Design the last link of a finger linkage, which carries the fingertip's housing and vibrator; a sensing glove has three, so 600 are made a year. Measured from the housing's rear side screw, with X forward along its top, two links with cheeks 8.2 mm apart hold it at (-8.4, 1.9) and (-13.3, 17.1) on 1.99 mm pins in flanged bushes of 4 mm outside diameter, while the housing drops over it from above, rests at y = 0.8, is screwed down by M1.6 screws at x = 3.5 and 13.5, which reach down to y = -1, and has a room 6.6 mm wide that ends at x = 15.8. Its rear face, at x = -3.4, rises to y = 3.5 and is bevelled by 1.6 mm where it meets the link. A coin vibrator of 8 mm diameter is glued below at x = 5.2, a cable's rubber collar, 4.3 mm across and 4 mm long, is held 5.7 mm below the upper pivot, and the fingertip at x = 30 takes 10 N.

The link is a post that turns into a flat tongue, and it passes every fingertip load to the linkage. I mill it from 7075-T6 in one outline, with inside corners of 1.6 mm for a 3 mm cutter.

The tongue, or spine, is 6 mm wide to enter the housing and 2.4 mm deep. The screws stop 0.6 mm short of the vibrator, so they hold in 1.8 mm of thread, or 1.1 diameters. That is enough, as the fingertip's load pulls the front one by only 10 N × 26.5 mm / 10 mm = 27 N, some 6 MPa of shear in the aluminium's thread. The tongue's weakest section is at the rear screw. Even if the housing helped nothing, 10 N × 26.5 mm / 4.2 mm³ would be 63 MPa, against a yield of 503.

From the upper pivot the front edge sweeps down to the spine in an arc of 22 mm radius, so the link is deepest near the corner, where the bending is greatest.

Only the two barrels are 7 mm wide, as their bushes need it. The collar's eye, 4.2 mm across, is drilled from behind and grips the rubber by 0.1 mm.

The model, in CadQuery:

```python
"""Tip arm."""

import math
import cadquery as cq

INNER = 3.5  # half the width of a barrel
POST = 4.0  # depth of the post
BARREL_R = 2.8
FINE_BLEND = 1.6  # inside corners, for a 3 mm cutter
EYE_AT = 5.7
EYE_D = 4.2
EYE_DEEP = 5.5
EYE_POINT = EYE_D / 2 / math.tan(math.radians(59))
LEAD_IN = 0.3
BUSH_D = 4.0
M16 = 1.6
ROCKER = 22
UPPER = 16
KINK = 8
POST_ANGLE = 89
TIP_AT, TIP_SLOPE = (7, 16.5), -27
TIP_TOP = 3.5
TIP_BACK = -3.4
TIP_HOLES = (3.5, 13.5)
SPINE_TOP = 0.8
SPINE_LOW = -1.6
SPINE_END = 15.5
SPINE_HALF = 3.0
ARM_LEAVES = 25
ARM_SWEEP = 22


def polar(length, angle):
    return cq.Vector(length * math.cos(math.radians(angle)), length * math.sin(math.radians(angle)))


def left_of(v):
    return cq.Vector(-v.y, v.x)


def angle_of(v):
    return math.degrees(math.atan2(v.y, v.x))


def post_pivots():
    foot = polar(ROCKER, POST_ANGLE)
    return foot, foot + polar(UPPER, POST_ANGLE - KINK)


def seen_from(frame, *points):
    return [cq.Vector((frame.inverse * cq.Location(p)).toTuple()[0]) for p in points]


TIP = cq.Location(cq.Vector(*TIP_AT), cq.Vector(0, 0, 1), TIP_SLOPE)


def revolved(workplane, *points):
    """Turned about the workplane's own Y."""
    return workplane.polyline(points).close().revolve(360, (0, 0, 0), (0, 1, 0))


def seat(d, centre, half=INNER):
    """Reamed through hole with a lead-in at both mouths."""
    r = d / 2
    return revolved(
        cq.Workplane("XZ", origin=centre.toTuple()),
        (0, -half), (r + LEAD_IN, -half), (r, LEAD_IN - half), (r, half - LEAD_IN), (r + LEAD_IN, half), (0, half),
    )


def post_eye(foot, head, deep=EYE_DEEP):
    """Drilled from behind the post, until the drill's point is that far past its middle."""
    r = EYE_D / 2
    up = (head - foot).normalized()
    plane = cq.Plane(origin=head - up * EYE_AT, xDir=(0, 0, 1), normal=up)
    return revolved(
        cq.Workplane(plane),
        (0, -2 * BARREL_R), (r, -2 * BARREL_R), (r, deep - EYE_POINT), (0, deep),
    )


foot, head = seen_from(TIP, *post_pivots())
heel = TIP_BACK - 0.1
up = (head - foot).normalized()
back = left_of(up)
reach = BARREL_R + FINE_BLEND  # from a barrel's centre to that of a blend against it

# Front of the arm: a hollow sweep from the head to the heel, blended into the head
start = head + polar(BARREL_R, ARM_LEAVES)
chord = cq.Vector(heel, TIP_TOP) - start
sweep_centre = start + chord * 0.5 + left_of(chord.normalized()) * math.sqrt(ARM_SWEEP**2 - (chord.Length / 2) ** 2)
across = sweep_centre - head
inside = ARM_SWEEP - FINE_BLEND
spread = math.degrees(math.acos((reach**2 + across.Length**2 - inside**2) / (2 * reach * across.Length)))
front_angle = angle_of(across) - spread
front_blend = head + polar(reach, front_angle)
sweep_end = sweep_centre + (front_blend - sweep_centre).normalized() * ARM_SWEEP
head_front = head + polar(BARREL_R, front_angle)

# Back of the post, blended into both barrels
out = POST / 2 + FINE_BLEND
rise = math.sqrt(reach**2 - out**2)
head_back = head + (back * out - up * rise) * (BARREL_R / reach)
post_top = head + back * (POST / 2) - up * rise
post_low = foot + back * (POST / 2) + up * rise
foot_back = foot + (back * out + up * rise) * (BARREL_R / reach)

# Under the foot, blended into the corner of the spine
toe_r = 2
toe = cq.Vector(min(foot.x + 3, heel - 1.5), SPINE_LOW + toe_r) - foot
down = polar(1, angle_of(toe) - math.degrees(math.acos((BARREL_R - toe_r) / toe.Length)))
along = left_of(down)
corner = cq.Vector(foot.x + 2, SPINE_LOW)
proud = (corner - foot).dot(down) - BARREL_R
run = (corner - foot).dot(along) - math.sqrt(FINE_BLEND**2 - (FINE_BLEND - proud) ** 2)
foot_low = foot + down * BARREL_R
foot_end = foot_low + along * run

arm = (
    cq.Workplane("XY")
    .moveTo(heel, TIP_TOP)
    .radiusArc((sweep_end.x, sweep_end.y), ARM_SWEEP)
    .tangentArcPoint((head_front.x, head_front.y), relative=False)
    .threePointArc(head + up * BARREL_R, head_back)
    .tangentArcPoint((post_top.x, post_top.y), relative=False)
    .lineTo(post_low.x, post_low.y)
    .tangentArcPoint((foot_back.x, foot_back.y), relative=False)
    .tangentArcPoint((foot_low.x, foot_low.y), relative=False)
    .lineTo(foot_end.x, foot_end.y)
    .tangentArcPoint((corner.x, corner.y), relative=False)
    .lineTo(SPINE_END, SPINE_LOW)
    .lineTo(SPINE_END, SPINE_TOP)
    .lineTo(heel + FINE_BLEND, SPINE_TOP)
    .tangentArcPoint((heel, SPINE_TOP + FINE_BLEND), relative=False)
    .close()
    .extrude(SPINE_HALF, both=True)
)
barrels = (
    cq.Workplane("XY")
    .pushPoints([(foot.x, foot.y), (head.x, head.y)])
    .circle(BARREL_R)
    .extrude(INNER, both=True)
)
spine_holes = (
    cq.Workplane("XZ", origin=(0, SPINE_TOP, 0))
    .pushPoints([(x, 0) for x in TIP_HOLES])
    .circle(M16 / 2)
    .extrude(SPINE_TOP - SPINE_LOW)
)

result = (
    arm.union(barrels)
    .cut(spine_holes)
    .cut(seat(BUSH_D, foot))
    .cut(seat(BUSH_D, head))
    .cut(post_eye(foot, head))
)
```
